Housing for a breaker's protection electronics, worked from the front.

Datum: the board's lower left front corner (x, z); depths from its front face.
- Board: 74.2 x 189.8 x 1.6. Screws 2.9 at x 5.1 and 69.1, z 26.1, 116.1, 182.1; lid screws at x 37.1, z 8.1, 78.1.
- Display: x 7.6-65.8, z 138.2-167.8, 5.3 high; its window x 9.1-64.3, z 139.7-166.3.
- Reset key, 5.6: (36.7, 182.8).
- Lamps: five from (20.7, 173.5), pitch 8; 3 x 5 from (21.6, 116), pitch 10 x 4.5.
- Six keys, 10: x 13.8, 28.8, 43.8; z 90, 103.6.
- Ten dials, 5.2: from (12.7, 65.9), pitch 16, rows of 4, 4, 2 downward.
- Ports: x 56.3-64.3, z 88.1-104.3; x 54.8-59.3, z 24.6-34.3.
- Clear door over keys and dials, on 2 mm pins at z 4.1, 11.6 forward.
- Rating plug field: x 3.6-70.6, z 2.1-20.1, 1.2 proud of the face; the door is cut out round it.
- Lid: 46 behind.
- Cover opening: -4 to 78.2 by -4 to 193.8.
- Flame-retardant; 2,000 yearly.

The front needs forty openings in register with one board. Cutting them in every case would cost more than a mould does, so the case is moulded in PC-ABS V0 with all of them formed at once.

It is a box 81.2 x 196.8 and 60 deep, open at the back. Its outside is drafted by 0.5°, so at the front it has nearly 1 clear all round in the cover. The face is 2 thick, and so are the walls at the back edge; they grow to 2.45 at the face. The inside is drafted by 1°, because the core is over 50 deep.

The face lies 6.5 behind the front rim. That sinks the display and leaves room for the door, whose pins sit in 2 mm holes through the rim. A narrow bar separates the two fields, and notches in the rim let a finger reach the door's edge.

Eight bosses, 6.2 across with 2.4 holes, carry the board and take the thread-forming screws directly, so no inserts are needed.

CAD program (CadQuery, mm):

```python
"""Trip unit case. x runs to the right, y to the rear and z up; the brief's datum lies at x -134.1, y -10, z 195.9."""

import cadquery as cq

SIDES = (-1, 1)
DRAFT, DEEP_DRAFT = 0.5, 1
SKIN = 2.5  # inset of the front's recesses from the case's outline
UNIT_X, UNIT_Z, UNIT_Y, UNIT_FACE_Y, UNIT_WALL, UNIT_FILLET = (-137.6, -56.4), (192.4, 389.2), (-24, 36), -17.5, 2, 1
UNIT_BAR_Z = (306.6, 308.6)
UNIT_MID_X = sum(UNIT_X) / 2
UNIT_PLUG_X, UNIT_PLUG_Z, UNIT_PLUG_RISE = [UNIT_MID_X + s * 33.5 for s in SIDES], (198, 216), 1.2
RESET = (UNIT_MID_X - 0.4, 378.7)
LAMPS = [(RESET[0] + 8 * k, 369.4) for k in range(-2, 3)] + [(-112.5 + 10 * i, 311.9 + 4.5 * k) for i in range(3) for k in range(5)]
DISPLAY_X, DISPLAY_Z = (-125, -69.8), (335.6, 362.2)
KEYS = [(-120.3 + 15 * i, z) for z in (285.9, 299.5) for i in range(3)]
SETTINGS = [(-121.4 + 16 * i, 261.8 - 16 * k) for k in range(3) for i in range(4)][:10]
PORTS = [(-77.8, -69.8, 284, 300.2), (-79.3, -74.8, 220.5, 230.2)]
BOARD_Y = -10
BOARD_SCREWS = [(UNIT_MID_X + s * 32, z) for s in SIDES for z in (222, 312, 378)]
LID_SCREWS = [(UNIT_MID_X, z) for z in (204, 274)]
DOOR_PIVOT = (-21.6, 200)


def block(xs, zs, start, end, draft=0, inset=0, radius=0, fillet=0):
    """A block from start to end along y; with draft it narrows on the way, and a fillet rounds the far end."""
    profile = cq.Sketch().rect(xs[1] - xs[0] - 2 * inset, zs[1] - zs[0] - 2 * inset)
    if radius:
        profile = profile.vertices().fillet(radius).reset()
    plane = cq.Plane(origin=(sum(xs) / 2, start, sum(zs) / 2), xDir=(1, 0, 0), normal=(0, end - start, 0))
    body = cq.Workplane(plane).placeSketch(profile).extrude(abs(end - start), taper=draft)
    if fillet:
        body = body.faces(">Y" if end > start else "<Y").edges().fillet(fillet)
    return body


front, back = UNIT_Y
inside = UNIT_FACE_Y + UNIT_WALL
top_z = (UNIT_BAR_Z[1] - SKIN, UNIT_Z[1])
bottom_z = (UNIT_Z[0], UNIT_BAR_Z[0] + SKIN)

case = (
    block(UNIT_X, UNIT_Z, back, front, DRAFT)
    .cut(block(UNIT_X, UNIT_Z, back, inside, DEEP_DRAFT, UNIT_WALL, 2.2, UNIT_FILLET))
    .cut(block(UNIT_X, top_z, front, UNIT_FACE_Y, DRAFT, SKIN, 1.2, UNIT_FILLET))
    .cut(block(UNIT_X, bottom_z, front, UNIT_FACE_Y, DRAFT, SKIN, 1.2, UNIT_FILLET))
    # finger notches for the door
    .cut(block((UNIT_X[0] - 1, UNIT_X[1] + 1), (287.3, UNIT_BAR_Z[0]), front, front + 4, DRAFT))
    .union(block(UNIT_PLUG_X, UNIT_PLUG_Z, UNIT_FACE_Y, UNIT_FACE_Y - UNIT_PLUG_RISE, DRAFT))
    .cut(block(UNIT_PLUG_X, UNIT_PLUG_Z, inside, inside - UNIT_PLUG_RISE, 1, 1.5, 1))
)

# screw posts, in (z, x)
posts = [(z, x) for x, z in BOARD_SCREWS + LID_SCREWS]
post_start = inside - UNIT_PLUG_RISE
case = case.union(
    cq.Workplane("ZX", origin=(0, post_start, 0))
    .pushPoints(posts)
    .circle(6.2 / 2)
    .extrude(BOARD_Y - post_start, taper=DRAFT)
)
case = case.cut(
    cq.Workplane("ZX", origin=(0, inside - 1, 0))
    .pushPoints(posts)
    .circle(2.4 / 2)
    .extrude(BOARD_Y - inside + 1)
)

# openings in the face
case = case.cut(block(DISPLAY_X, DISPLAY_Z, inside, UNIT_FACE_Y, radius=1.5))
for x0, x1, z0, z1 in PORTS:
    case = case.cut(block((x0, x1), (z0, z1), inside, UNIT_FACE_Y, radius=0.5))
for centres, d in (([RESET], 6), (LAMPS, 2.2), (KEYS, 10.4), (SETTINGS, 5.6)):
    case = case.cut(
        cq.Workplane("XZ", origin=(0, inside, 0)).pushPoints(centres).circle(d / 2).extrude(UNIT_WALL)
    )

case = case.cut(
    cq.Workplane("YZ", origin=(UNIT_X[0], 0, 0))
    .pushPoints([DOOR_PIVOT])
    .circle(2 / 2)
    .extrude(UNIT_X[1] - UNIT_X[0])
)

result = case
```
